This is the sliding door of a delivery robot's lower compartment. It opens by turning 110 degrees about the robot's axis, counterclockwise from above. Radii from that axis, heights above the lower deck, in mm.

- When shut, it covers at least 51 degrees either side of the opening's middle.
- Head: hangs by three rollers on M3 screws at radius 189. The track's underside is at 237.
- Foot: runs in two slots, radius 211.5 to 216, floor at 15, lips to 23.5.
- Drive: pinion of 20 teeth, module 1, 20 degrees, axis at radius 195, 55 degrees from the middle of the shut door on the side toward which it opens, teeth from 31.5 to 43.5 high. Up to 45 N.
- Lock: a 5 mm bolt rises to 24.5 at radius 213, 51 degrees from the middle of the shut door, on the other side from the pinion.
- Inside, the liner reaches radius 202 by the pinion, 208 just above it, narrowing to 192 at a height of 229, and 180 over that. Outside, the shell's inner face is at 224 by the foot and 206 at the head.
- 600 a year.

Skin, hanging flange and rack are one moulding in PC-ABS, which is tough enough for a door that hands will push. A separate rack would need fixing and lining up on a curve, 600 times a year.

The skin is 3 mm thick and leans in by 5 degrees, so that it follows the shell and stays inside it. It spans about 59 degrees each way, which overlaps the opening's edges. It clears the shoes' floors by 2.5 mm and the track by 1.5 mm.

A 4 mm flange at the head reaches in to radius 184 and takes three inserts for the roller screws. The rack hangs from a shelf near the foot. Its 131 gaps span 114 degrees, enough for the travel. The teeth are 8 mm high and taper slightly so that the tool can draw. At 45 N a tooth's root sees about 105 Nmm / 6.5 mm³ = 16 MPa.

The lock's notch is 6.6 mm wide, so the bolt finds it with 1.6 mm of play.

The model, in CadQuery:

```python
"""Lower leaf. One moulding: the skin, the flange that it hangs by, and its rack."""

from math import cos, hypot, radians, sin, tan
import cadquery as cq

SHELL_R = 235
LEAN = 5
WALL = 3
ROOT_R = 0.8
DRAFT = 1
BOTTOM_Z = 68
BOTTOM_T = 6
POST_L = 132
BOTTOM_TOP = BOTTOM_Z + BOTTOM_T
COVER_Z = BOTTOM_TOP + POST_L
COVER_T = 4
COVER_TOP = COVER_Z + COVER_T
LOWER_Z = COVER_TOP + POST_L
MIDDLE_Z = 598
DECK_T = 4
LOWER_TOP = LOWER_Z + DECK_T
SILL_H = 15  # height of the floor of the foot's slots above the deck
LOWER_WAY = 213
MIDDLE_WAY = 189
TRACK_T = 15
ROLLER_AZIMUTHS = (-40, 0, 40)
HEAD_GAP, FOOT_GAP, FOOT_INSET = 1.5, 2.5, 0.5
FLANGE_W = 10
FLANGE_T = 4
SLIDE_DRAFT = 0.4
MODULE = 1
PRESSURE_ANGLE = 20
PINION_TEETH = 20
PITCH_INSET, TOOTH_TIP, TOOTH_GAP, TOOTH_ROOT = 8, 0.9, 1.82, 0.55
RACK_SPAN, RACK_H, RACK_T, RACK_DRAFT = 115, 8, 4.2, 0.3  # the toothed rib, and how far its teeth draw back over its height
LOCK_AZIMUTH = 129
BOLT_D = 5
BOLT_PLAY = 1.6
BOLT_NOTCH = 9
LOWER_BAY = dict(deck=LOWER_TOP, ceiling=MIDDLE_Z, track=MIDDLE_WAY, shoe=LOWER_WAY,
                 rack=(LOWER_WAY, 41.5), leaf_edge=[(108, 0), (100, 236)])
SMALL_INSERT_D = 4


def polar(azimuth, radius):
    return radius * cos(radians(azimuth)), radius * sin(radians(azimuth))


def door_ratio(way):
    return 2 * (way - PITCH_INSET) / MODULE / PINION_TEETH


def tooth_gap(way, z):
    """One gap of the inner teeth, on +x. At over 300 teeth the involute is straight within 0.01; the root is round for the cutter."""
    pitch_r, angle = way - PITCH_INSET, radians(PRESSURE_ANGLE)
    apex, mouth = pitch_r + TOOTH_GAP / 2 / tan(angle), pitch_r - 2.5
    half_mouth = (apex - mouth) * tan(angle)
    center = apex - TOOTH_ROOT / sin(angle)
    x, y = center + TOOTH_ROOT * sin(angle), TOOTH_ROOT * cos(angle)
    outline = (
        cq.Workplane("XY", origin=(0, 0, z))
        .moveTo(mouth, -half_mouth)
        .lineTo(x, -y)
        .threePointArc((center + TOOTH_ROOT, 0), (x, y))
        .lineTo(mouth, half_mouth)
        .close()
    )
    return cq.Face.makeFromWires(outline.val())


def tooth_azimuths(way):
    step = 360 / PINION_TEETH / door_ratio(way)
    count = int(RACK_SPAN / 2 / step)
    return [k * step for k in range(-count, count + 1)]


def leaf_ends(bay):
    """Heights of the leaf's foot and head above the deck."""
    return SILL_H + FOOT_GAP, bay["ceiling"] - bay["deck"] - TRACK_T - HEAD_GAP


def on_leaf(bay, z, outset=WALL / 2):
    """Radius and height of a point so far out from the leaf's inside, which leans like the shell."""
    return bay["shoe"] - FOOT_INSET + outset - (z - leaf_ends(bay)[0]) * tan(radians(LEAN)), z


def shelf_root(bay, z, edge, side):
    """Ends of the chamfer between a shelf's face and the leaf's inside, above (1) or below (-1) the shelf.

    The face runs from the middle of the wall at z to the given edge.
    """
    (x0, z0), (x1, z1) = on_leaf(bay, z), edge
    depth = on_leaf(bay, z1, 0)[0] - x1
    t = WALL / 2 / (WALL / 2 + depth)
    x, z = x0 + t * (x1 - x0), z0 + t * (z1 - z0)
    k = ROOT_R / hypot(x1 - x, z1 - z)
    on_shelf = (x + k * (x1 - x), z + k * (z1 - z))
    return [on_shelf, on_leaf(bay, z + side * ROOT_R * cos(radians(LEAN)), 0)]


def leaf_section(bay):
    """Outline of the skin with its flange at the head, and a shelf with the toothed rib hanging from its edge."""
    low, high = leaf_ends(bay)
    inner = bay["track"] - FLANGE_W / 2
    flange_edge = (inner, high - FLANGE_T + SLIDE_DRAFT / 2)
    way, top = bay["rack"]
    tip = way - PITCH_INSET - TOOTH_TIP
    rack_edge = (tip, top - SLIDE_DRAFT)
    rib_root = (tip + RACK_T + RACK_DRAFT, top - WALL)
    return [
        on_leaf(bay, low, 0),
        on_leaf(bay, low, WALL),
        on_leaf(bay, high, WALL),
        (inner, high),
        flange_edge,
        *shelf_root(bay, high - FLANGE_T - SLIDE_DRAFT / 2, flange_edge, -1),
        *reversed(shelf_root(bay, top, rack_edge, 1)),
        rack_edge,
        (tip + RACK_DRAFT, top - RACK_H),
        (tip + RACK_T, top - RACK_H),
        rib_root,
        *shelf_root(bay, top - WALL, rib_root, -1),
    ]


bay = LOWER_BAY

(way, top), (low, high), edge = bay["rack"], leaf_ends(bay), bay["leaf_edge"]

# half a ring, from -y through +x to +y
leaf = (
    cq.Workplane(cq.Plane(origin=(0, 0, 0), xDir=(0, -1, 0), normal=(-1, 0, 0)))
    .polyline(leaf_section(bay))
    .close()
    .revolve(180, (0, 0, 0), (0, 1, 0))
)

notch = (
    cq.Workplane("XY", origin=(way, 0, low))
    .rect(10, BOLT_D + BOLT_PLAY)
    .extrude(BOLT_NOTCH, taper=DRAFT)
    .rotate((0, 0, 0), (0, 0, 1), LOCK_AZIMUTH - 180)
)
leaf = leaf.cut(notch)

span = (
    cq.Workplane("XZ")
    .polyline([*edge, (SHELL_R, edge[-1][1]), (SHELL_R, 0)])
    .close()
    .extrude(SHELL_R, both=True)
)
leaf = leaf.intersect(span)

draw = cq.Vector(RACK_DRAFT, 0, -RACK_H).normalized() * (RACK_H + 1)
gap = cq.Solid.extrudeLinear(tooth_gap(way, top), draw)
gaps = [gap.rotate(cq.Vector(0, 0, 0), cq.Vector(0, 0, 1), azimuth) for azimuth in tooth_azimuths(way)]
leaf = leaf.cut(cq.Workplane("XY").newObject(gaps))

roller_holes = (
    cq.Workplane("XY", origin=(0, 0, high))
    .pushPoints([polar(azimuth, bay["track"]) for azimuth in ROLLER_AZIMUTHS])
    .circle(SMALL_INSERT_D / 2)
    .extrude(-(FLANGE_T + 1))
)
leaf = leaf.cut(roller_holes)

result = leaf
```
